On a machine that is strapped to rubber trees, two square uprights join a pair of guard hoops. Bark can knock against the uprights when the machine is fitted, so each needs a cushion.

- It covers the face toward the trunk: 15 mm wide, with corners rounded to 1 mm.
- The hoops cross that face and leave 145 mm free between them.
- Hoop and hoop lining together stand 3 mm off the same face. The cushion must meet the bark before they do.
- Rain, sun, latex.
- Needed: 40 a year.

A plain rectangle of EPDM does this job, cut by laser from sheet and stuck on.

Thickness is the one real choice. At 4 mm the rubber stands 1 mm proud of the lined hoops, so it takes the knock first. The width is 13 mm, which is the flat part of the face between its rounded corners; wider, and the edges would have nothing to stick to. The length is 144 mm, which leaves 0.5 mm at each hoop so that the strip goes in without buckling.

The part in CadQuery (millimetres):

```python
"""Post lining."""

import cadquery as cq

TUBE_R = 1
BAND_H = 25
BAND_Z = (0, 170)
BAND_POST = 15
POST_LINING_T = 4

result = cq.Workplane("XY").box(
    BAND_POST - 2 * TUBE_R,
    BAND_Z[1] - BAND_H - 1,
    POST_LINING_T,
    centered=(True, True, False),
)
```
